Design the block that carries a gripper's two cylinders along a fixed beam; 200 a year. Datum: the stroke axis, in the block's rear face.

Behind: a cylinder, 45 mm square, pushing with 483 N. Its four M5 screws, on a 34 mm square, come from behind; their holes have 9 × 7 mm counterbores at your face.

Ahead, at 15 mm: an adapter 50 mm wide, from 15 below to 30 above. It has M6 threads 17.5 to each side, and a hole and a slot for 5 mm dowels, 8 to each side and 10 below. Above 12.5 its face steps 2 mm further ahead.

Below: the beam's axis, at 44.5. Two sliders wrap the beam, backs 35 apart, each 40 long and 34.94 high, centred 7 ahead. Each has a 13.9 × 5 mm boss and, 15 lower, an M3 thread. Their seats set the guide's play.

Payload: 60 N, any direction, 163.5 ahead. Room: 65 wide, 70 below.

The slider seats decide how this is made. They must be parallel and true to ±0.02 mm, so the block is milled from 6061 with all seat faces cut in one set-up. The seat is 35 mm wide and high between two legs 7.5 mm thick. Each leg hooks 2.5 mm under its slider, so vertical load doesn't hang on the M3 screw. A 14 mm hole in each leg takes the boss.

On the rear face, pilots 8.8 mm across and 1.5 mm high stand round the two upper M5 threads; they enter the cylinder's counterbores, centring and clocking it. The threads are 10.5 mm deep.

The M6 screws to the adapter must vanish under the cylinder. A slot across the rear face, 7 mm deep, sinks their 6 mm heads and leaves 8 mm of metal. The top reaches forward to follow the adapter's step with a 0.2 mm gap. Two pockets, each 7 mm deep, save weight.

The part in CadQuery (millimetres):

```python
"""Carriage. The origin is on the stroke axis, in the face that carries the stroke cylinder."""

from math import radians, tan
import cadquery as cq

GRIP_Z = 72
STROKE_Z = 64.5
GUIDE_Z = 20
LEAD_IN = 0.3
DRILL_POINT = 140
G18 = 9.728  # G1/8 to ISO 228
PITCH = {2.5: 0.45, 3: 0.5, 4: 0.7, 5: 0.8, 6: 1, 8: 1.25, G18: 0.907}
TAP_DRILL = {3: 2.5, 4: 3.3, 5: 4.2, 6: 5, 8: 6.8, G18: 8.8}
CLEARANCE = {2.5: 2.9, 3: 3.4, 4: 4.5, 5: 5.5, 6: 6.6}
TAP_RUN_OUT = 1.6  # pitches of drilled hole under a thread
REAM_STOCK = 0.2
REAM_RUN_OUT = 0.6
PRESS = 0.02  # a hole that grips its dowel is this much under size
BODY = 45
BOLT_SQUARE = 34
PILOT_D = 8.8
PILOT_L = 1.5
BODY_GAP = 0.4  # a body's sides touch nothing
CARRIAGE_W = 50
ADAPTER_TOP_T = 10.5
ADAPTER_T = 12.5
ADAPTER_STEP_Z = 5
ADAPTER_SCREW_Y = 17.5
DOWEL_D = 5
DOWEL_L = 10
DOWEL_OUT = 4.5
DOWEL_Y = 8
DOWEL_Z = -17.5
POCKET_R = 5.5
CARRIAGE_T = 15
SEAM = 0.2
NOTCH_W = 12
NOTCH_R = 3  # its floor
HEAD_SLOT_H = 15
HEAD_SLOT = 7
LEG_L = 40
LEG_REAR = 13
LIP_L = 5
LIP_R = 3
LEG_HOOK = 2.5  # each leg hooks under its slider
CARRIAGE_THREAD = 10.5
CARRIAGE_POCKET = (22, 28, HEAD_SLOT)  # lightening pocket in the rear face, ahead of the stroke cylinder
CARRIAGE_POCKET_Z = -4
ROOF_POCKET = (27, 24, 7)  # lightening pocket above the profile
ROOF_POCKET_X = -16
ROOF_POCKET_R = 7.5
BOSS_HOLE = 14
SLIDER_SINK_D = 6.5
SLIDER_SINK = 4.5
SLIDER_ROOM = 35
SLIDER_SCREW_Z = -15
AXIS_STEP = GRIP_Z - STROKE_Z
GUIDE_DROP = STROKE_Z - GUIDE_Z
EAR_X = ADAPTER_TOP_T - ADAPTER_T - CARRIAGE_T + SEAM
EAR_Z = AXIS_STEP + ADAPTER_STEP_Z + SEAM
LEDGE_Z = AXIS_STEP - BODY / 2 - BODY_GAP
SHELF_Z = -BODY / 2 - BODY_GAP
LEG_FRONT = LEG_REAR - LEG_L
ROOF_Z = SLIDER_ROOM / 2 - GUIDE_DROP
LEG_T = (CARRIAGE_W - SLIDER_ROOM) / 2
SLIDER_X = LEG_REAR - LEG_L / 2
BOLTS = [(a * BOLT_SQUARE / 2, b * BOLT_SQUARE / 2) for a, b in ((1, 1), (-1, 1), (-1, -1), (1, -1))]
PILOTS = BOLTS[:2]  # the upper two, on adapter and carriage


def revolved(*corners):
    """A solid of revolution about Z from its (diameter, z) corners."""
    return (
        cq.Workplane("XZ")
        .polyline([(d / 2, z) for d, z in corners])
        .close()
        .revolve(360, (0, 0, 0), (0, 1, 0))
        .val()
    )


def mouth(d, lead=LEAD_IN):
    return (0, 0), (d + 2 * lead, 0), (d, -lead)


def drill_end(d, depth, point=DRILL_POINT):
    return (d, -depth), (0, -depth - d / 2 / tan(radians(point / 2)))


def drilled_depth(d, thread):
    return thread + TAP_RUN_OUT * PITCH[d]


def tapped_hole(d, thread, point=DRILL_POINT):
    return revolved(*mouth(d), (d, -thread), (TAP_DRILL[d], -thread), *drill_end(TAP_DRILL[d], drilled_depth(d, thread), point))


def reamed_hole(d, depth):
    drill = round(d - REAM_STOCK, 1)
    return revolved(*mouth(d), (d, -depth), (drill, -depth), *drill_end(drill, depth + REAM_RUN_OUT))


def pilot():
    return revolved((0, 0), (PILOT_D, 0), (PILOT_D, PILOT_L - LEAD_IN), (PILOT_D - 2 * LEAD_IN, PILOT_L), (0, PILOT_L))


def facing(origin, outward):
    """The plane of a hole or a screw head on a face that looks that way."""
    return cq.Plane(origin=origin, normal=outward)


carriage = (
    cq.Workplane("XZ")
    .polyline([
        (0, BODY / 2),
        (EAR_X, BODY / 2),
        (EAR_X, EAR_Z),
        (-CARRIAGE_T, EAR_Z),
        (-CARRIAGE_T, LEDGE_Z),
        (LEG_FRONT - LIP_L, LEDGE_Z),
        (LEG_FRONT - LIP_L, ROOF_Z),
        (LEG_FRONT, ROOF_Z),
        (LEG_FRONT, -STROKE_Z),
        (LEG_REAR, -STROKE_Z),
        (LEG_REAR, SHELF_Z),
        (0, SHELF_Z),
    ])
    .close()
    .extrude(CARRIAGE_W / 2, both=True)
    .edges(cq.selectors.NearestToPointSelector((LEG_FRONT, 0, ROOF_Z)))
    .fillet(LIP_R)
)

head_slot = cq.Workplane("XZ").center(-HEAD_SLOT / 2, 0).rect(HEAD_SLOT, HEAD_SLOT_H).extrude(CARRIAGE_W, both=True)
slider_room = cq.Workplane("YZ").center(0, -GUIDE_DROP).rect(SLIDER_ROOM, SLIDER_ROOM).extrude(LEG_L, both=True)
hook_gap = (
    cq.Workplane("YZ")
    .center(0, -GUIDE_DROP - GUIDE_Z / 2)
    .rect(SLIDER_ROOM - 2 * LEG_HOOK, GUIDE_Z)
    .extrude(LEG_L, both=True)
)
notch = (
    cq.Workplane("YZ")
    .center(0, EAR_Z + BODY / 2)
    .rect(NOTCH_W, BODY)
    .extrude(LEG_L, both=True)
    .edges("|X")
    .fillet(NOTCH_R)
)
roof_pocket = (
    cq.Workplane("XY", origin=(ROOF_POCKET_X, 0, ROOF_Z))
    .rect(*ROOF_POCKET[:2])
    .extrude(ROOF_POCKET[2])
    .edges("|Z")
    .fillet(ROOF_POCKET_R)
)
carriage_pocket = (
    cq.Workplane("YZ", origin=(0, 0, CARRIAGE_POCKET_Z))
    .rect(*CARRIAGE_POCKET[:2])
    .extrude(-CARRIAGE_POCKET[2])
    .edges("|X")
    .fillet(POCKET_R)
)
carriage = (
    carriage.cut(head_slot)
    .cut(slider_room)
    .cut(hook_gap)
    .cut(notch)
    .cut(roof_pocket)
    .cut(carriage_pocket)
)

for y, z in PILOTS:
    carriage = carriage.union(pilot().moved(cq.Location(facing((0, y, z), (1, 0, 0)))))
for y, z in BOLTS:
    start = PILOT_L if (y, z) in PILOTS else 0
    place = cq.Location(facing((start, y, z), (1, 0, 0)))
    carriage = carriage.cut(tapped_hole(5, CARRIAGE_THREAD + start).moved(place))

adapter_screws = (
    cq.Workplane("YZ", origin=(-HEAD_SLOT, 0, 0))
    .pushPoints([(ADAPTER_SCREW_Y, 0), (-ADAPTER_SCREW_Y, 0)])
    .circle(CLEARANCE[6] / 2)
    .extrude(-CARRIAGE_T)
)
boss_holes = (
    cq.Workplane("XZ")
    .center(SLIDER_X, -GUIDE_DROP)
    .circle(BOSS_HOLE / 2)
    .extrude(CARRIAGE_W / 2, both=True)
)
carriage = carriage.cut(adapter_screws).cut(boss_holes)

for side in (1, -1):
    place = cq.Location(facing((-CARRIAGE_T, side * DOWEL_Y, DOWEL_Z + AXIS_STEP), (-1, 0, 0)))
    carriage = carriage.cut(reamed_hole(DOWEL_D - PRESS, DOWEL_L - DOWEL_OUT).moved(place))
    leg_face = facing((SLIDER_X, side * CARRIAGE_W / 2, SLIDER_SCREW_Z - GUIDE_DROP), (0, side, 0))
    carriage = (
        carriage.copyWorkplane(cq.Workplane(leg_face))
        .pushPoints([(0, 0)])
        .cboreHole(CLEARANCE[3], SLIDER_SINK_D, SLIDER_SINK, LEG_T)
    )

result = carriage
```
